One end of the rail under the planting beam stops short of the frame. Design the piece that bridges the gap and carries that end.

Datum: the frame rail's top face is z = 0 and its slot's centre is x = 0. This rail is 60 mm wide, its edges rounded to 3 mm, runs across x and takes M8 slot nuts. The rail to be carried comes from the left; its end face stands at x = -240 mm. It has a 10.2 mm bore on its axis, which lies at z = 27 mm.

When all needle heads press down together, the carried end is pushed up with 380 N. At rest it only bears weight. Nothing has to rotate. Splashes of water are normal. One per line, twelve a year.

A round bar solves the height by itself. With a diameter of 53.975 mm, a stock size, it lies on the frame rail with its axis 27 mm up, in line with the bore. So the outside stays as bought, and only the ends are turned, with one cross hole and a seat for its screw. I use 6061, anodised against the splashes.

A pin of 9.9 mm, 20 mm long, enters the bore. At 380 N its root sees 380 x 10 / 95 mm³ = 40 MPa.

The body is 270 mm long and ends level with the far side of the frame rail. A 9 mm hole, 240 mm from the shoulder, takes one M8 screw down into the slot. Under uplift the body tips about the far end of the rail's flat, 27 mm beyond the screw, so the screw pulls 380 x 277 / 27 = 3.9 kN. This joint is the part to watch, not the bar.

The screw's 13 mm head needs a flat seat. On the bare round it would touch only two spots beside the hole and stand 0.8 mm clear at its sides, so it would sink in and the screw would go slack. The hole therefore has a flat seat 15 mm across, 1.5 mm deep from the bar's top. The round falls away 1.1 mm at the seat's sides, so the flat is whole. The screw is an M8 x 65; a 70 would strike the floor of the 17 mm deep slot.

The part in FreeCAD (millimetres):

```python
"""Roller. It carries the right end of the beam's front rail, and doesn't turn.
Drawn upright: z = 0 is the shoulder at the carried rail's end face, +z is the brief's +x, and -x is the bar's top."""

import FreeCAD as App
import Part
from FreeCAD import Vector

CLEAR = {3: 3.4, 4: 4.5, 5: 5.5, 6: 6.6, 8: 9, 10: 11, 12: 13.5}
PROFILE = 60
HALF = PROFILE / 2
BAY_X = (-1560, 0)
BEAM_PROP_X = -210
ROLLER, ROLLER_PIN = (53.975, 270), (9.9, 20)  # its pin lies in that rail's core
ROLLER_SEAT = (15, 1.5)  # for the screw's head: across, and deep from the bar's top

ROLLER_BOLT = BAY_X[1] - BEAM_PROP_X + HALF

(diameter, length), (pin, depth), (seat, sink) = ROLLER, ROLLER_PIN, ROLLER_SEAT
roller = Part.makeCylinder(diameter / 2, length)
roller = roller.multiFuse([
    Part.makeCylinder(pin / 2, depth - 1, Vector(0, 0, 1 - depth)),
    Part.makeCone(pin / 2 - 1, pin / 2, 1, Vector(0, 0, -depth)),
]).removeSplitter()

X = Vector(1, 0, 0)
roller = roller.cut(Part.makeCylinder(CLEAR[8] / 2, 2 * diameter, Vector(-diameter, 0, ROLLER_BOLT), X))
roller = roller.cut(
    Part.makeCylinder(seat / 2, 2 * sink, Vector(-diameter / 2 - sink, 0, ROLLER_BOLT), X)  # half of it lies in the bar
)

result = roller
Part.show(result)
```
